- Carries the battery of a racing quadcopter above its electronics, plus the video antenna and the rear feet of the camera's roof.
- Datum: the middle between the rotors; x across, tail toward +y.
- Battery: 160 g, 35 mm wide, 72 mm long, centred at y = 13, held by two straps 15 mm wide and 1.2 mm thick that pass under it. The rear strap should stand at y = 34 to 49, away from the rear propellers, with room to shift.
- Stands on posts with M3 screws at (±15.4, ±29.3) and (±14, 68). Their button heads, 5.7 mm wide and 1.65 mm high, lie on top of the plate.
- Two roof posts stand on it, M3 at (±14, −51).
- Antenna socket: 6.35 mm thread at (0, 75).
- Two battery leads rise just behind the tail edge and must be tied there with a 1.8 mm cable tie.
- Load: 10 N from the battery at full thrust.
- Quantity: 1,500 a year. Every gram counts.

The worst span is the 58.6 mm between front and middle posts. With all 10 N at its middle the moment is 10 × 58.6 / 4 = 147 N mm. The weakest section there, beside the cross slots, keeps 15.9 mm of width. At 2 mm thick that gives 14 MPa and a sag under 0.1 mm in carbon laminate of 50 GPa and 550 MPa. The plate is routed from flat sheet.

It is 36.4 mm wide, just more than the pack. The strap slots lie at x = ±14.5, under the pack's edges, with 2.4 mm of plate outside them. They are 27 and 25 mm long, so a 15 mm strap can slide 10 mm or more, and the rear one can stand at the front of its slots.

The bare plate would give the battery no flat bed. The pack reaches from y = −23 to 49, so the straps would pull it down onto the two screw heads at y = 29.3, which stand 1.65 mm proud and can dent or pierce a cell. So a strip of firm closed-cell foam 24 mm wide, 72 mm long and 3 mm thick is glued along the plate's middle under the pack; it fits between the heads, which leave 25.1 mm, and keeps the strap slots open. Two straps drawn to 30 N press it with 4 × 30 = 120 N, and full thrust adds 10 N: 130 N on the 1,290 mm² that the plate's openings leave, or 0.1 MPa on average. With the front strap in the middle of its slots, the straps' pull centres near y = 21, 11 mm behind the middle of that area, so the pack presses harder toward the tail: about 0.15 MPa beside the heads. The foam is chosen to give at most a quarter at 0.15 MPa, so 2.25 mm remain there and the pack clears the heads by 0.6 mm. The strip adds about 1 g. It covers the 2 mm holes at (±10.3, 33.5), so any cable tie there must go in first, with its head below the plate.

Two slots and two windows along the middle save weight. The tail narrows to 25 mm behind the last posts and ends at y = 83. A 6.5 mm hole takes the antenna socket. Pairs of 2 mm holes take cable ties, the last pair close to the tail edge for the battery leads.

The part in build123d (millimetres):

```python
"""Deck. A foam strip 24 x 72 x 3, glued along its middle, lifts the battery over the screw heads."""

from math import cos, radians, sin
from build123d import *

MOTOR_X, MOTOR_Y = 82.5, 65
ARM_ANGLE = 28
DECK_T = 2
POST_X = 14
ROOF_POST_Y = -51
TAIL_POST_Y = 68
M3_CLEAR = 3.2
POST_ALONG = -76
DECK_TAIL_Y = 83
DECK_HALF = [(18.2, -55, 3.5), (18.2, 69, 8), (12.5, DECK_TAIL_Y, 4)]
STRAP_X, STRAP_SLOT_W = 14.5, 2.5
STRAP_SLOTS = [(0, 27), (46, 25)]  # y, length
DECK_SLOT, DECK_SLOT_Y = (15.5, 5), 12.5
DECK_WINDOW, DECK_WINDOW_Y = (14, 20), 36
TIE_HOLE_D, DECK_TIE_HOLES = 2, [(10.3, 33.5), (6.5, 65.5), (6.5, 80.5)]
ANTENNA_Y = 75
SMA_HOLE = 6.5
ROTORS = [("rear right", -1, 1, -1, -2), ("front right", -1, -1, 1, -8), ("front left", 1, -1, -1, -51), ("rear left", 1, 1, 1, -32)]


def on_arm(along, across, side=1, end=1):
    """A point of an arm in plan; across counts toward the craft's waist."""
    a = radians(ARM_ANGLE)
    return side * (MOTOR_X + along * cos(a) + across * sin(a)), end * (MOTOR_Y + along * sin(a) - across * cos(a))


def pair(x, y):
    return [(-x, y), (x, y)]


def mirrored(half):
    return half + [(-x, y, r) for x, y, r in reversed(half)]


CORNERS = [(side, end) for _, side, end, _, _ in ROTORS]
TAIL_POSTS = pair(POST_X, TAIL_POST_Y)
ROOF_POSTS = pair(POST_X, ROOF_POST_Y)
DECK_POSTS = [on_arm(POST_ALONG, 0, *c) for c in CORNERS] + TAIL_POSTS


def rounded(corners):
    """A polygon of (x, y, radius) corners."""
    with BuildSketch() as sketch:
        with BuildLine():
            Polyline(*[c[:2] for c in corners], close=True)
        make_face()
        for x, y, r in corners:
            if r:
                fillet(sketch.vertices().sort_by_distance((x, y, 0))[0], r)
    return sketch.sketch


with BuildPart() as deck:
    extrude(rounded(mirrored(DECK_HALF)), DECK_T, dir=(0, 0, 1))
    with BuildSketch():
        for y, length in STRAP_SLOTS:
            with Locations(*pair(STRAP_X, y)):
                SlotOverall(length, STRAP_SLOT_W, rotation=90)
        with GridLocations(0, 2 * DECK_SLOT_Y, 1, 2):
            RectangleRounded(*DECK_SLOT, 1.2)
        with GridLocations(0, 2 * DECK_WINDOW_Y, 1, 2):
            RectangleRounded(*DECK_WINDOW, 1.2)
        with Locations(*DECK_POSTS, *ROOF_POSTS):
            Circle(M3_CLEAR / 2)
        with Locations(*[p for hole in DECK_TIE_HOLES for p in pair(*hole)]):
            Circle(TIE_HOLE_D / 2)
        with Locations((0, ANTENNA_Y)):
            Circle(SMA_HOLE / 2)
    extrude(amount=DECK_T, mode=Mode.SUBTRACT)

result = deck.part
```
